We need a cover for the service opening on a drone's rear deck. It also carries two aerials. Frame: x right, y forward, z up.

The recess clears a trapezoid by 0.3 mm: 120 wide at y = -278, 76 wide at y = -400, corners R10, floor at z = 296. M3 threads sit in that floor at (±50, -290) and (±27, -391). A foam strip, 3 wide, runs just inside the trapezoid's edge and stands 1 mm proud of the floor. The deck around is curved, from about z = 312 in front to 302 behind, and the cover should continue it.

The satellite receiver's mast stands at y = -364 on a 12 mm shoulder at z = 308, with an M8 stud 14 long and a nut 13 across flats below. Mast and receiver weigh about 60 g and see 4 g. A radio, 30 × 18 × 8, is taped underneath, its top at z = 304, centred at y = -297; its 5 mm whip rises at y = -292.

It must keep rain out. 40 a year.

A curved top, a flat rim and several seats in one small cover suit powder printing in PA12.

The cover is a shallow cap: a 1.1 mm roof that follows the deck, and a 2 mm rim that presses the foam strip by its 1 mm. Solid pillars round the four M3 screws stand on the floor, leave 4 mm under each head's washer and sink the heads below the surface.

For the mast I add an 18 mm boss, 8 mm thick, with an 8.4 mm hole. Its top is flat at z = 308, a little above the deck, so the shoulder seats squarely although the roof slopes. At 4 g the mast and receiver pull with only 0.06 × 9.81 × 4 = 2.4 N.

The roof is left thick above the radio, which gives the tape a flat face at z = 304, and a 5.5 mm hole passes the whip. The cap is open below, so loose powder falls out.

The foam seals only the cover's edge, so its holes get seals of their own against rain. The four 3.4 mm screw holes lie inside the strip, under open pockets that collect water, and the whip has a gap of 0.25 mm all round. Each screw therefore has a rubber washer, 6 × 3 × 1 mm, under its head. The washer fits the 6.5 mm pocket, and an M3 × 8 screw still reaches 8 - 4 - 1 = 3 mm into its thread. The screws have a nylon patch, for on soft rubber they could work loose. A bead of neutral-cure silicone closes the whip's gap, and another runs round the mast's shoulder, which would let water through if it sat dry on its boss.

CAD program (CadQuery, mm):

```python
"""Deck hatch."""

import math
import cadquery as cq

PUSHER_Z = 248
CLEAR = {3: 3.4, 4: 4.5, 6.35: 6.8}  # clearance holes
SCREW = 3
GRIP = 4  # of the M3 screws through printed covers
POD_ROWS = [(-470, 36, 214, 284, (3.5, 3.5)), (-380, 64, 201, 305, (6.5, 3.2)), (-265, 87, 187, 313, (8, 3.2)), (-120, 96, 177, 322, (6, 3.2)), (-10, 96, 173, 327, (3.8, 3.2)),
            (320, 93, 173, 326, (3, 3.1))]
NOSE_DOME = 240
POD_WALL = 1.1
DECK_HATCH = [(60, -278), (38, -400)]
DECK_Z = 296
MAST_Y = -364
MAST_FOOT = 308
MAST_BOSS = 8
MAST_STEM = 12
MAST_THREAD = (8, 14)
WHIP_Y = -292
RADIO = (30, 18, 8)
RADIO_Z = 304
DECK_SEATS = [(50, -290), (-50, -290), (27, -391), (-27, -391)]  # a rubber washer, 6 x 3 x 1, lies on each, under the screw's head
SEAT_Z = DECK_Z + GRIP


def peg(d, z0, z1, points):
    return cq.Workplane("XY", origin=(0, 0, z0)).pushPoints(points).circle(d / 2).extrude(z1 - z0)


def outline(y, half, z0, z1, above, below, mid):
    """A rounded outline across y. Fullness 2 is an ellipse, 6 nearly square."""
    edges = []
    for high, power in ((z1 - mid, above), (z0 - mid, below)):
        turns = [k * math.pi / 400 for k in range(401)]
        fine = [
            cq.Vector(
                half * math.copysign(abs(math.cos(t)) ** (2 / power), math.cos(t)),
                y,
                mid + high * (math.sin(t) ** (2 / power) if 0 < k < 400 else 0),
            )
            for k, t in enumerate(turns)
        ]
        run = [0]
        for a, b in zip(fine, fine[1:]):
            run.append(run[-1] + (b - a).Length)
        points = [fine[0]]
        for k in range(1, 12):
            s = run[-1] * k / 12
            i = sum(r <= s for r in run) - 1
            points.append(fine[i] + (fine[i + 1] - fine[i]) * ((s - run[i]) / (run[i + 1] - run[i])))
        points.append(fine[-1])
        ways = [cq.Vector(0, 0, math.copysign(run[-1] / 12, way * high)) for way in (1, -1)]
        edges.append(cq.Edge.makeSpline(points, tangents=ways, parameters=list(range(13)), scale=False))
    return cq.Wire.assembleEdges(edges)


def evened(rows, count):
    """Rows at even steps, on curves that pass through the given ones and never overshoot them."""
    pairs = list(zip(rows, rows[1:]))
    steps = [math.hypot(b[0] - a[0], max(abs(v - u) for u, v in zip(a[1:4], b[1:4]))) for a, b in pairs]
    rates = [[(v - u) / h for u, v in zip(a, b)] for (a, b), h in zip(pairs, steps)]
    slopes = [rates[0], *([2 * p * q / (p + q) if p * q > 0 else 0 for p, q in zip(a, b)] for a, b in zip(rates, rates[1:])), rates[-1]]
    out = []
    for i in range(count):
        s, k = i * sum(steps) / (count - 1), 0
        while k < len(steps) - 1 and s > steps[k]:
            s, k = s - steps[k], k + 1
        t, h = s / steps[k], steps[k]
        out.append([
            (1 + 2 * t) * (1 - t) ** 2 * a + t * (1 - t) ** 2 * h * p + t * t * (3 - 2 * t) * b + t * t * (t - 1) * h * q
            for a, b, p, q in zip(rows[k], rows[k + 1], slopes[k], slopes[k + 1])
        ])
    return out


def streamlined(rows, mid, dome, inset, count):
    """A smooth solid along y through rows (y, half width, bottom, top, fullness), widest at the height mid. dome rounds its front; inset gives the room inside a wall."""
    rows = [(*r[:4], *r[4]) for r in rows]
    near = [(rows[max(k - 1, 0)], rows[min(k + 1, len(rows) - 1)]) for k in range(len(rows))]
    walls = [[inset * math.hypot(1, (b[i] - a[i]) / (b[0] - a[0])) for i in (1, 2, 3)] for a, b in near]
    rows = [(r[0], r[1] - w[0], r[2] + w[1], r[3] - w[2], *r[4:]) for r, w in zip(rows, walls)]
    y, half, z0, z1, *full = rows.pop()
    rows += [
        (y - dome + (dome - inset) * math.sqrt(1 - f * f), half * f, mid + (z0 - mid) * f, mid + (z1 - mid) * f, *(2 + (n - 2) * f for n in full))
        for f in (1, 0.93, 0.8, 0.6, 0.4, 0.2, 0.08)
    ]
    return cq.Solid.makeLoft([outline(*r, mid) for r in evened(rows, count)])


def pod_body(inset=0):
    return cq.Workplane(obj=streamlined(POD_ROWS, PUSHER_Z, NOSE_DOME, inset, 36))


def rounded(half_outline, radius, z0, z1, grow=0):
    """An upright prism with round corners, symmetric about the pod's middle."""
    points = [*half_outline[::-1], *((-x, y) for x, y in half_outline)]
    profile = cq.Workplane("XY", origin=(0, 0, z0)).polyline(points).close()
    if grow:
        profile = profile.offset2D(grow)
    return profile.extrude(z1 - z0).edges("|Z").fillet(radius + grow)


# the room under the hatch, less the screw posts and the radio's block
room = (
    rounded(DECK_HATCH, 10, DECK_Z - 1, DECK_Z + 40, -2)
    .intersect(pod_body(POD_WALL))
    .cut(peg(4 * SCREW + 6, SEAT_Z - GRIP - 2, SEAT_Z + 30, DECK_SEATS))
    .cut(cq.Workplane("XY").box(RADIO[0], RADIO[1], 20).translate((0, WHIP_Y - 5, RADIO_Z + 10)))
)

hatch = (
    rounded(DECK_HATCH, 10, DECK_Z, DECK_Z + 40)
    .intersect(pod_body())
    .cut(room)
    .cut(peg(CLEAR[SCREW], SEAT_Z - GRIP - 1, SEAT_Z + 1, DECK_SEATS))
    .cut(peg(2 * SCREW + 0.5, SEAT_Z, SEAT_Z + 25, DECK_SEATS))
)

# mast and whip are sealed with silicone
mast, whip = [(0, MAST_Y)], [(0, WHIP_Y)]
result = (
    hatch
    .union(peg(MAST_STEM + 6, MAST_FOOT - MAST_BOSS, MAST_FOOT, mast))
    .cut(peg(MAST_THREAD[0] + 0.4, MAST_FOOT - MAST_BOSS - 1, MAST_FOOT + 1, mast))
    .cut(peg(5.5, RADIO_Z - 1, RADIO_Z + 20, whip))
)
```
